Housing, cylinder and jaw guide of a three-jaw air gripper; 500 a year. z counts from the robot's plate, angles from +x.
- Plate: M5 threads on a 62 mm circle at 90, 210, 330°; 4 mm dowels on 60 mm at 60, 240°.
- Piston: 39.6 mm, stops at z 30, air space above its rim from z 27.5. Rod: 11.97 mm, upward, sealed by a 12 × 2 mm O-ring in the body.
- Wedge on the rod: z 38.5 to 52, arms 18.5 mm out along the jaws.
- Jaws at 30, 150, 270°: 14.94 mm wide, soles at z 38, ending 34 mm out when shut.
- Hold-down plates at z 52.5: M4 screws 16 and 26.7 mm along, 12.2 mm beside each jaw; 4 mm dowels 18 mm out, midway between jaws.
- Base cover: 40.72 mm spigot, 48 mm flange seated at z 4, M4 at 26.5 mm under the jaws.
- Two M5 air fittings; switch bracket at 30°, M4 at z 21.75, ±8.5 mm. Its inner switch, 4 mm, stands upright 34.8 mm out and 3.3 mm aside, towards 0°.
Loads: 8 bar; 620 N per jaw on floor and plates. Oil mist.

The body seals air, guides steel and holds many small threads, so I take 7075, turned from both ends and then milled. A hard coat of 0.03 mm, honed in the 40 mm bore and the 12 mm rod guide, replaces a liner. At 8 bar the 5 mm wall between the bore and the two deeper pockets sees only 0.8 × 20 / 5 = 3.2 MPa.

The outside is 70 mm across and 52.5 mm high. Three channels, 15 mm wide, leave the jaws 0.06 mm of play. Each floor drops at 5° from 33 mm outward, so a jaw's end at 34 mm never rides on it, and a shallow groove holds grease. Pockets between the channels let the M5 screws go in from above. Two have floors at z 22.5; the third stays at z 34, because the upper air fitting beside it needs metal. The upper air port enters at z 28.5, above the piston's rim, so air reaches it even at the stop.

The model, in CadQuery:

```python
"""Body."""

from math import acos, cos, radians, sin, tan
import cadquery as cq

JAW_ANGLES = (270, 30, 150)
POCKET_ANGLES = (330, 90, 210)
LEAD_IN = 0.5
EDGE_BREAK = 0.3
PITCH = {3: 0.5, 4: 0.7, 5: 0.8}
CLEARANCE_HOLE = {3: 3.4, 4: 4.5, 5: 5.5}
DRILL_POINT = 140
BODY_D, BODY_H = 70, 52.5
POCKET_R, POCKET_WALL, POCKET_LAND = 31.5, 25, 30  # radius; wall and edge lands from the axis
LEDGE_HIGH, LEDGE_LOW = 34, 22.5
LEDGES = (LEDGE_HIGH, LEDGE_LOW, LEDGE_LOW)  # the high one is over the ports
MOUNT_PCD, MOUNT_SEAT_D, MOUNT_SEAT_DEPTH = 62, 11, 5  # for three ISO 4762 M5 into the robot's adapter plate
LOCATOR_PCD, LOCATOR_ANGLES, LOCATOR_DEPTH = 60, (60, 240), 6  # for the adapter's two 4 mm dowels
CHANNEL_W, FLOOR_Z = 15, 38
RUN_OUT_X, RUN_OUT_ANGLE = 33, 5  # the floor falls away before a slide's heel can reach it
GREASE_W, GREASE_DEPTH, GREASE_END = 4, 0.4, 30  # groove along each floor
RELIEF_X, RELIEF_Y, RELIEF_TOP, RELIEF_R = 24, 14.5, 36.5, 3.5  # notch in the flank of the left jaw's pillar
LABEL_L = 29
LABEL_W = 10
LABEL_Z = 10
LABEL_FLOOR = 31.5
PLUG_Z, PLUG_SEAT, PLUG_SEAT_D = 45, 22.5, 10
BORE_D, ROOF_Z, BORE_LEAD = 40, 30, (0.4, 1.1)  # lead-in across and along
MOUTH_D, MOUTH_Z = BORE_D + 2 * BORE_LEAD[0], 8.2  # the piston's seal passes the lower port unsqueezed
ROD_BORE_D, CHAMBER_D = 12, 29
ROD_GROOVE_D = 15.3
ROD_GROOVE_W = 2.7
ROD_GROOVE_Z = 31.5
PORTS = ((298, 28.5), (358, 6))  # angle and height of the closing and the opening port, M5
SPOT_FACE, SPOT_FACE_D = 34.6, 9
PORT_THREAD, PORT_DRILL, PASSAGE_D = 4.8, 6.5, 2
BASE_PORT_R, BASE_PORT_THREAD, BASE_PORT_DRILL = 28.5, 5.5, 27.5  # M3, for hoseless mounting
PURGE_Z, PURGE_FACE_D = 32, 8
PURGE_THREAD, PURGE_END, PURGE_RISER_R, PURGE_RISER_D = 7.5, 22.5, 24, 2.5
BASE_SEAT_Z = 4
BASE_D = 48
BASE_GAP = 0.2
BASE_SCREW_R = 26.5
EAR_R = 5.5
BASE_THREAD = 8
BASE_DRILL = 10
PLATE_EDGE = 16.5
PLATE_SCREWS_X = (16, 26.7)
PLATE_SCREW_Y = 12.2
PLATE_THREAD, PLATE_DRILL = 8.2, 10
DOWEL_D, DOWEL_R = 4, 18
DOWEL_HOLE = 4.2
DOWEL_PRESS_D = 3.98
HOLDER_ANGLE, HOLDER_Z = JAW_ANGLES[1], 17.5
HOLDER_H = 8.5
HOLDER_SCREW_Y = 8.5
HOLDER_SPOT, HOLDER_SPOT_D, HOLDER_THREAD, HOLDER_DRILL = 33, 5, 8.8, 10.5
EMPTY_AT = (34.8, -3.3)
SENSOR_D = 4
SENSOR_GROOVE_D = SENSOR_D + 0.2  # the inner switch slides in it until its set screw is tightened
HOLDER_MID = HOLDER_Z + HOLDER_H / 2
CLIP_ANGLE, CLIP_Z, CLIP_THREAD, CLIP_DRILL = 70, 13, 7.5, 9
FAR = 100  # beyond every piece


def polar(r, angle, y=0):
    """The point r out along an angle, and y to the left of that line."""
    a = radians(angle)
    return r * cos(a) - y * sin(a), r * sin(a) + y * cos(a)


def side(angle, r, z, y=0):
    """A plane that faces outward at an angle round the body; its y is up."""
    return cq.Plane((*polar(r, angle, y), z), (*polar(0, angle, 1), 0), (*polar(1, angle), 0))


def top(point, z):
    """A plane that faces up."""
    return cq.Plane((*point, z), (1, 0, 0), (0, 0, 1))


def under(point, z=0):
    """A plane that faces down."""
    return cq.Plane((*point, z), (1, 0, 0), (0, 0, -1))


def at(planes, tool):
    """Copies of a tool, one on each plane."""
    return cq.Compound.makeCompound([tool.val().moved(plane.location) for plane in planes])


def turned(*points):
    """A profile of radii and heights, turned about the z axis."""
    return cq.Workplane("XZ").polyline(points).close().revolve(360, (0, 0), (0, 1))


def cylinder(d, length):
    """A cylinder that stands on its plane, or goes into it if the length is negative."""
    return cq.Workplane().circle(d / 2).extrude(length)


def point_length(d):
    return d / 2 / tan(radians(DRILL_POINT / 2))


def drilled(d, depth):
    """A blind hole with the drill's point."""
    return turned((0, 0), (d / 2, 0), (d / 2, -depth), (0, -depth - point_length(d)))


def tapped(size, thread, depth):
    """A blind thread and its core hole."""
    core = size - PITCH[size]
    return turned((0, 0), (size / 2, 0), (size / 2, -thread), (core / 2, -thread),
                  (core / 2, -depth), (0, -depth - point_length(core)))


def mouth(d, width=EDGE_BREAK):
    """The lead-in of a hole."""
    return turned((0, 0), (d / 2 + width, 0), (d / 2 - width, -2 * width), (0, -2 * width))


def base_outline(gap=0):
    """The base cover's outline: a disc with an ear under each jaw."""
    disc, ear = BASE_D / 2 + gap, EAR_R + gap
    lean = acos((disc - ear) / BASE_SCREW_R)
    outline = cq.Workplane().moveTo(*polar(disc * cos(lean), JAW_ANGLES[0], -disc * sin(lean)))
    for a in JAW_ANGLES:
        on_ear = [polar(BASE_SCREW_R + ear * cos(lean), a, way * ear * sin(lean)) for way in (-1, 1)]
        on_disc = [polar(disc * cos(lean), a + turn, way * disc * sin(lean)) for turn, way in ((0, 1), (120, -1))]
        outline = (
            outline.lineTo(*on_ear[0])
            .threePointArc(polar(BASE_SCREW_R + ear, a), on_ear[1])
            .lineTo(*on_disc[0])
            .threePointArc(polar(disc, a + 60), on_disc[1])
        )
    return outline.close()


def plate_screws(angle=0):
    """The four screws of the guide plate over the pocket at an angle."""
    return [polar(x, angle + way * 60, -way * PLATE_SCREW_Y) for way in (-1, 1) for x in PLATE_SCREWS_X]


# Turned: cylinder, rod guide with its seal groove, wedge chamber
rod, groove_top = ROD_BORE_D / 2, ROD_GROOVE_Z + ROD_GROOVE_W
body = turned(
    (MOUTH_D / 2, 0), (BODY_D / 2 - LEAD_IN, 0), (BODY_D / 2, LEAD_IN), (BODY_D / 2, BODY_H - LEAD_IN),
    (BODY_D / 2 - LEAD_IN, BODY_H), (CHAMBER_D / 2, BODY_H), (CHAMBER_D / 2, FLOOR_Z), (rod + LEAD_IN, FLOOR_Z), (rod, FLOOR_Z - LEAD_IN),
    (rod, groove_top), (ROD_GROOVE_D / 2, groove_top), (ROD_GROOVE_D / 2, ROD_GROOVE_Z), (rod, ROD_GROOVE_Z),
    (rod, ROOF_Z), (BORE_D / 2, ROOF_Z), (BORE_D / 2, MOUTH_Z + BORE_LEAD[1]), (MOUTH_D / 2, MOUTH_Z),
)

# Slide channels, with a lead-in along the top; each floor has a grease groove and a run-out
half = CHANNEL_W / 2
flank = [(half, FLOOR_Z), (half, BODY_H - EDGE_BREAK), (half + EDGE_BREAK, BODY_H)]
run_out = (
    cq.Workplane()
    .box(CHANNEL_W, CHANNEL_W, CHANNEL_W / 2, centered=(False, True, False))
    .rotate((0, 0, 0), (0, 1, 0), RUN_OUT_ANGLE)
    .translate((RUN_OUT_X, 0, FLOOR_Z))
)
for angle in JAW_ANGLES:
    channel = (
        cq.Workplane(side(angle, 0, 0))
        .polyline(flank + [(-y, z) for y, z in flank[::-1]])
        .close()
        .extrude(BODY_D)
    )
    body = body.cut(channel).cut(run_out.rotate((0, 0, 0), (0, 0, 1), angle))
body = body.cut(
    cq.Workplane(origin=(0, 0, FLOOR_Z))
    .polarArray((ROD_BORE_D + GREASE_END) / 2, JAW_ANGLES[0], 360, 3)
    .slot2D(GREASE_END - ROD_BORE_D, GREASE_W)
    .extrude(-GREASE_DEPTH)
)

# Pockets, each with a mounting hole in its ledge
for angle, ledge in zip(POCKET_ANGLES, LEDGES):
    wall = cq.Workplane(origin=(POCKET_WALL + POCKET_R, 0, ledge)).circle(POCKET_R).extrude(BODY_H)
    land = cq.Workplane(origin=(POCKET_LAND + FAR / 2, 0, ledge)).rect(FAR, FAR).extrude(BODY_H)
    mount = [top(polar(MOUNT_PCD / 2, angle), ledge)]
    body = (
        body.cut(wall.union(land).rotate((0, 0, 0), (0, 0, 1), angle))
        .cut(at(mount, cylinder(MOUNT_SEAT_D, -MOUNT_SEAT_DEPTH)))
        .cut(at(mount, cylinder(CLEARANCE_HOLE[5], -BODY_H)))
    )
notch_h = RELIEF_TOP - LEDGE_LOW
notch = (
    cq.Workplane(side(JAW_ANGLES[2] + 90, RELIEF_Y, LEDGE_LOW))
    .moveTo(-BODY_D, 0)
    .lineTo(-RELIEF_X - RELIEF_R, 0)
    .tangentArcPoint((RELIEF_R, RELIEF_R))
    .lineTo(-RELIEF_X, notch_h - RELIEF_R)
    .tangentArcPoint((-RELIEF_R, RELIEF_R))
    .lineTo(-BODY_D, notch_h)
    .close()
    .extrude(PLATE_EDGE)
)
body = body.cut(notch)

# Guide plates' screws and dowels
screws = [top(point, BODY_H) for angle in POCKET_ANGLES for point in plate_screws(angle)]
dowels = [top(polar(DOWEL_R, angle), BODY_H) for angle in POCKET_ANGLES]
body = (
    body.cut(at(screws, tapped(4, PLATE_THREAD, PLATE_DRILL)))
    .cut(at(dowels, cylinder(DOWEL_PRESS_D, -DOWEL_HOLE)))
    .cut(at(dowels, mouth(DOWEL_D)))
)

# Base: the cover's recess and screws, locating holes, the hoseless closing port
base_screws = [under(polar(BASE_SCREW_R, angle), BASE_SEAT_Z) for angle in JAW_ANGLES]
locators = [under(polar(LOCATOR_PCD / 2, angle)) for angle in LOCATOR_ANGLES]
base_port = [under(polar(BASE_PORT_R, PORTS[0][0]))]
body = (
    body.cut(base_outline(BASE_GAP).extrude(BASE_SEAT_Z))
    .cut(at(base_screws, tapped(4, BASE_THREAD, BASE_DRILL)))
    .cut(at(locators, drilled(DOWEL_D, LOCATOR_DEPTH)))
    .cut(at(locators, mouth(DOWEL_D)))
    .cut(at(base_port, tapped(3, BASE_PORT_THREAD, BASE_PORT_DRILL)))
)

# Air ports
ports = [side(angle, SPOT_FACE, z) for angle, z in PORTS]
body = (
    body.cut(at(ports, cylinder(SPOT_FACE_D, 1)))
    .cut(at(ports, tapped(5, PORT_THREAD, PORT_DRILL)))
    .cut(at(ports, cylinder(PASSAGE_D, -(SPOT_FACE - BORE_D / 2 + 1))))
)

# Purge port, into the front floor's groove, and grease ports, into the wedge chamber
purge = [side(JAW_ANGLES[0], SPOT_FACE, PURGE_Z)]
riser = [top(polar(PURGE_RISER_R, JAW_ANGLES[0]), FLOOR_Z)]
plugs = [side(angle, PLUG_SEAT, PLUG_Z) for angle in POCKET_ANGLES]
body = (
    body.cut(at(purge, cylinder(PURGE_FACE_D, 1)))
    .cut(at(purge, tapped(4, PURGE_THREAD, SPOT_FACE - PURGE_END)))
    .cut(at(riser, drilled(PURGE_RISER_D, FLOOR_Z - PURGE_Z)))
    .cut(at(plugs, cylinder(PLUG_SEAT_D, PLUG_SEAT_D)))
    .cut(at(plugs, cylinder(5, -(PLUG_SEAT - CHAMBER_D / 2 + 1))))
)

# Name plate's recess, the sensor holder's threads, the inner switch's groove and the clip's thread
label = cq.Workplane(side(JAW_ANGLES[0], LABEL_FLOOR, LABEL_Z)).slot2D(LABEL_L, LABEL_W).extrude(LABEL_W)
holder = [side(HOLDER_ANGLE, HOLDER_SPOT, HOLDER_MID, way * HOLDER_SCREW_Y) for way in (-1, 1)]
switch = [top(polar(EMPTY_AT[0], HOLDER_ANGLE, EMPTY_AT[1]), FLOOR_Z)]
clip = [side(CLIP_ANGLE, BODY_D / 2, CLIP_Z)]
body = (
    body.cut(label)
    .cut(at(holder, cylinder(HOLDER_SPOT_D, HOLDER_SPOT_D)))
    .cut(at(holder, tapped(4, HOLDER_THREAD, HOLDER_DRILL)))
    .cut(at(switch, cylinder(SENSOR_GROOVE_D, -FLOOR_Z)))
    .cut(at(clip, tapped(3, CLIP_THREAD, CLIP_DRILL)))
)

result = body
```
